The legs of a washdown machine are stainless square tubes, 120 × 120 mm with 4 mm walls and 8 mm outer corner radii. Their upper ends stand open inside the food chamber, where water and scraps would collect. One face of each tube lies flat against the body's front or rear sheet, 3 mm thick, which runs on upward past the tube's end. Design what closes such an end for good, tight against daily hosing with hot water and foam, and with no ledge that holds dirt. It carries no load from the machine, and nothing has to pass through it. Four legs on each of 40 machines a year make 160 pieces.

Closed for good and tight means a weld all round; a plug or a gasket would leave a gap. The simplest piece for that is a flat plate of stainless 304, the tube's own kind of metal, laser cut with no bends or holes.

It is 118 mm square with 7 mm corners, so it sits 1 mm inside the tube's outline all the way round, corners included. On three sides that step gives the seam a corner to fill, and the weld can be ground to a smooth slope with nothing overhanging. On the fourth it leaves a slit 1 mm wide and 3 mm deep between the plate and the body's sheet. There the weld must bridge from plate to sheet along the whole side, run into the tube's own seams with the sheet at both corners, and be dressed to a smooth hollow.

The plate covers 3 mm of the 4 mm wall, so it lies on the tube without being held. At 3 mm its thickness is near the wall's, and both edges take the heat alike.

On a tube that is cut square the plate lies level, so water and scraps stay on it, and the need for no ledge is missed. The leg tube's designer is therefore asked to cut its upper end with a fall of 6 mm across its 120 mm, about 3 degrees, away from the sheet: the side at the sheet keeps its length, and the opposite side becomes 6 mm shorter. The tube has bolt holes in the two faces that look into the machine, so this cut makes two of a machine's four tubes left-handed and two right-handed. It makes the end less than 0.2 mm longer, so the same flat plate fits all four. The need for no ledge is met only with that cut, so no plate should be welded to a square end.

The part in CadQuery (millimetres):

```python
"""Leg cap."""

import cadquery as cq

SKIN = 3
LEG_W = 120

result = (
    cq.Workplane("XY")
    .rect(LEG_W - 2, LEG_W - 2)
    .extrude(SKIN)
    .edges("|Z")
    .fillet(7)
)
```
